- Braces the outer part of a drone's spray boom from the landing gear's rear leg, together with a second stay above it.
- Ends: two flat metal plates lying in one plane, each with a hole for an M6 screw, 985 mm apart between centres. The stay lies on the same side of both. Their plane stands 13° off upright, and the stay rises 10° from the leg to the boom.
- At the boom, the second stay shares the screw.
- Load: about 210 N, push or pull, at a 3 g landing.
- Directly in the spray, and washed daily; water must not stay inside.
- 20 a year.

Push decides the section, because a long thin bar buckles before it breaks. A 12 × 1 mm tube has a second moment of area of 527 mm⁴ and buckles at π² × 193,000 × 527 / 985² = 1,035 N, about five times the load.

Welded end fittings would add pieces and crevices, so the tube's own ends are pressed flat and punched 6.6 mm. Each flat is 2 mm thick and about 18 mm wide. It runs 46 mm inboard of the hole before the tube opens out to round again, which leaves room for the plate and the screw's head. The tube ends 10 mm beyond each hole.

Stainless 316 stands the chemicals without paint that a screw could chip, and is passivated after pressing and drilling. A hole 55 mm from each eye, where the tube narrows into the flat, drains it. It runs across the flats' width and so through the tube's lowest edge, whichever way up the stay is fitted. Square to the flats and 70 mm from the eye, it would open near the tube's mid-height, and about 0.8 ml would stay in the lower end. Now less than 0.02 ml, under half a drop, can cling below the hole's lip, and it dries out through the two holes. They are drilled 4 mm, after pressing, since a 2 mm hole can hold a drop.

The model, in CadQuery:

```python
"""Lower stay."""

import math
import cadquery as cq

CLEAR = {3: 3.4, 4: 4.5, 5: 5.5, 6: 6.6, 8: 9}
STAY_D, STAY_WALL, STAY_FLAT, STAY_EYE = 12, 1, 56, 10  # two stays from each rear leg carry the outer boom
STAY_DRAIN = 4
STAY_DRAIN_IN = 55  # where the tube narrows into the flat

span = 985.046  # between the middles of the two eyes

width, start = math.pi * (STAY_D - STAY_WALL) / 2 + STAY_WALL, STAY_FLAT - STAY_EYE
whole, inside = start + 1.2 * STAY_D, STAY_D - 2 * STAY_WALL


def taper(*stations):
    sections = [
        cq.Sketch().rect(w, h).vertices().fillet(h / 2 - 0.02).reset().moved(cq.Location((0, 0, x)))
        for x, w, h in stations
    ]
    return cq.Workplane("YZ").placeSketch(*sections).loft(ruled=True)


end = taper(
    (-STAY_EYE, width, 2 * STAY_WALL), (start, width, 2 * STAY_WALL), (whole, STAY_D, STAY_D)
).cut(taper((start, width - 2 * STAY_WALL, 0.1), (whole, inside, inside)))

stay = (
    cq.Workplane("YZ", origin=(whole, 0, 0))
    .circle(STAY_D / 2)
    .circle(inside / 2)
    .extrude(span - 2 * whole)
    .union(end)
    .union(end.rotate((0, 0, 0), (0, 0, 1), 180).translate((span, 0, 0)))
)

eyes = (
    cq.Workplane("XY")
    .pushPoints([(0, 0), (span, 0)])
    .circle(CLEAR[6] / 2)
    .extrude(STAY_D, both=True)
)
# across the flats' width, so through the lowest edge
drains = (
    cq.Workplane("XZ")
    .pushPoints([(STAY_DRAIN_IN, 0), (span - STAY_DRAIN_IN, 0)])
    .circle(STAY_DRAIN / 2)
    .extrude(STAY_D, both=True)
)

result = stay.cut(eyes).cut(drains)
```
